A light shell covers a prosthetic hand's electronics. From the middle of the wrist face, x runs to the thumb, y to the fingers, z out of the back. The shell meets the palm's rim at z 14 (x -44 to 59, y 0 to 101) and may rise to z 37; the board's top, at z 23.2, wants 8 mm above its middle. Four posts with M2 threads end at z 22, at (-26, 84), (37, 80), (-15, 10) and (35.5, 11). Sensor leads come in at z 17 to 20 near (32, 99), (11.5, 102), (-9, 98) and (-31, 93). At the wrist a wall fills x -39 to 11, y 0 to 5, up to z 24; a 4 mm high cable clamp on it ends at x -13.5, with 5 and 3.5 mm cables at x -21.8 and -31.4. A 34 mm wrist ring adjoins, centred at z 7. Daily knocks, indoors; 20 a year.

Twenty a year of a shell curved both ways, with openings on two sides, is work for printing. I choose sintered nylon: it is light, takes knocks without cracking, and needs neither a mould nor draft.

The shell swells from the rim to a flat crown at z 33. The wall is 1.3 mm, so the inside reaches z 31.7 and leaves 8.5 mm over the board's middle.

Four bosses of 6.4 mm come down to the posts. Each has a 2.4 mm hole and, from z 24.5 up, a 4.3 mm well for the screw's head, which leaves an M2 x 6 screw 3.5 mm of thread in the post. The thumb's side sets this depth: there the shell slopes down to about z 27 at the well's outer edge, and the head, which ends at z 26.5, lies below that. From a floor at z 26 it would end at z 28, stand about 1 mm proud and could catch a sleeve.

Over each sensor lead the front edge has a pointed notch, 13 mm wide and rising to z 24, so the cover can be lifted without unthreading anything. The rear edge clears wall and clamp by 0.3 mm, with an opening for the two cables.

CAD program (build123d, mm):

```python
"""Back cover."""

import functools
from build123d import *

Y = Vector(0, 1, 0)
Z = Vector(0, 0, 1)


def both(half):
    return -half, half


KNUCKLES = {"index": (33, 112, -4), "middle": (11.5, 115, 0), "ring": (-11.5, 111, 10), "little": (-33.5, 106, 11)}  # x, y, fan
SWING_POSE = 80
TENDON_X = 2
FLANGE_Y = (-14, -9)
FLANGE_Z = (-10, 18)
REAR_WALL = 5
RIM = 14
REAR_TOP = 24
CROWN = 33
REAR_X = (-39, 11)
COVER_WALL = 1.3
BOARD_Z = 22
COVER_POSTS = [(-26, 84), (37, 80), (-15, 10), (35.5, 11)]
COVER_DENT, DENT_R, DENT_DEPTH = (-38, 69.5), 7, 0.45  # a shallow round dent over the little finger's side
COVER_PLAN = [((-20, -0.3), (-12, 26)), ((0, -0.3), (0, 26)), ((20, -0.3), (10, 26)), ((35, 0.2), (17, 27)), ((42.5, 6), (20, 29)), ((44.5, 19), (22, 33)),
              ((52, 32), (26, 38)), ((59, 44), (29, 44)), ((53, 54), (27, 50)), ((45, 64), (23, 57)), ((44, 78), (21, 64)), ((43.6, 91), (20, 69)),
              ((39.5, 97), (18, 72)), ((26, 98.3), (13, 73)), ((11, 100.6), (6, 74)), ((-3, 97.9), (-1, 73)), ((-18, 95), (-9, 71)), ((-32, 91.9), (-16, 69)),
              ((-41, 89.3), (-20, 67)), ((-43.9, 81), (-22, 63)), ((-44, 62), (-22, 55)), ((-44, 42), (-22, 45)), ((-44, 22), (-22, 35)), ((-43, 6), (-21, 29)),
              ((-35, 0.2), (-18, 27))]
COVER_LEVELS = [(0, 0), (0.014, 0.238), (0.075, 0.46), (0.184, 0.646), (0.326, 0.784), (0.486, 0.88), (0.654, 0.944), (0.826, 0.982), (1, 1)]
NOTCH_W, NOTCH_TOP = 13, 25
POWER_X = -21.8
DATA_X = -31.4
CLAMP_X = (-39, -13.5)
SWING_AT, SWING_SLANT = (42, 50, 0), 40
SWING = Pos(SWING_AT) * Rot(0, 0, SWING_SLANT)
THUMB_REACH = 21  # the opposed thumb can lie flat on the palm
WRIST_D = 34


def knuckle(digit):
    if digit == "thumb":
        return SWING * Rot(0, SWING_POSE, 0) * Plane(origin=(THUMB_REACH, 0, TENDON_X), x_dir=-Z, z_dir=-Y).location
    x, y, fan = KNUCKLES[digit]
    return Pos(x, y, 0) * Rot(0, 0, fan)


FROM_BASE = (Align.CENTER, Align.CENTER, Align.MIN)


def block(xs, ys, zs, mode=Mode.ADD):
    with Locations((min(xs), min(ys), min(zs))):
        Box(*(abs(b - a) for a, b in (xs, ys, zs)), align=Align.MIN, mode=mode)


def rod(d, start, end, mode=Mode.ADD):
    with Locations((0, 0, start)):
        Cylinder(d / 2, end - start, align=FROM_BASE, mode=mode)


def across(y):
    """The sketch plane at y whose axes are x and z; it faces -y."""
    return Plane.XZ.offset(-y)


@functools.cache
def pillow(wall):
    """The body of the back cover, or with a wall the room under it."""
    rims = [Vector(rim) for rim, _ in COVER_PLAN]
    inward = [Z.cross(rims[(k + 1) % len(rims)] - rims[k - 1]).normalized() for k in range(len(rims))]
    foot = RIM - 0.3 * wall
    with BuildPart() as body:
        for share, height in COVER_LEVELS:
            with BuildSketch(Plane.XY.offset(foot + (CROWN - wall - foot) * height)):
                with BuildLine():
                    Spline(*[(rim + step * wall) * (1 - share) + Vector(crown) * share for rim, step, (_, crown) in zip(rims, inward, COVER_PLAN)], periodic=True)
                make_face()
        loft()
    return body.part


COVER_SEAT = BOARD_Z + 2.5  # sinks the screws' heads even where the shell slopes down on the thumb's side

outside, room, middle = pillow(0), pillow(COVER_WALL), pillow(COVER_WALL / 2)
dent, out = max(outside.find_intersection_points(Axis(COVER_DENT, Z)), key=lambda hit: hit[0].Z)
with BuildPart() as bosses:
    with Locations(*COVER_POSTS):
        rod(6.4, BOARD_Z, CROWN)
    add(middle, mode=Mode.INTERSECT)
with BuildPart() as cover:
    add(outside)
    add(room, mode=Mode.SUBTRACT)
    add(bosses.part)
    with Locations(*COVER_POSTS):
        rod(2.4, BOARD_Z, CROWN, Mode.SUBTRACT)
        rod(4.3, COVER_SEAT, CROWN, Mode.SUBTRACT)
    with Locations(dent + out * (DENT_R - DENT_DEPTH)):
        Sphere(DENT_R, rotation=(90, 180, 0), mode=Mode.SUBTRACT)
    for finger in KNUCKLES:  # a pointed notch over each gauge lead
        with BuildSketch(Plane(knuckle(finger) * across(FLANGE_Y[1]).location)) as notch:
            Polygon((-NOTCH_W / 2, RIM - 1), (NOTCH_W / 2, RIM - 1), (NOTCH_W / 2, FLANGE_Z[1]), (0, NOTCH_TOP), (-NOTCH_W / 2, FLANGE_Z[1]), align=None)
            fillet(notch.vertices().sort_by(Axis.Y)[2:], 2)
        extrude(amount=10, mode=Mode.SUBTRACT)
    # Openings for the frame's wrist wall and the cable clamp
    block((REAR_X[0] - 0.3, REAR_X[1] + 0.3), (-2, REAR_WALL + 0.3), (RIM - 1, REAR_TOP + 0.3), Mode.SUBTRACT)
    block(both(WRIST_D / 2), (-2, 0.3), (RIM - 1, REAR_TOP), Mode.SUBTRACT)
    block((CLAMP_X[0] - 0.3, CLAMP_X[1] + 0.3), (-2, REAR_WALL + 0.6), (REAR_TOP, CROWN), Mode.SUBTRACT)
    block((DATA_X - 2.5, POWER_X + 3.2), (-2, REAR_WALL + 2.5), (REAR_TOP, REAR_TOP + 3.2), Mode.SUBTRACT)

result = cover.part
```
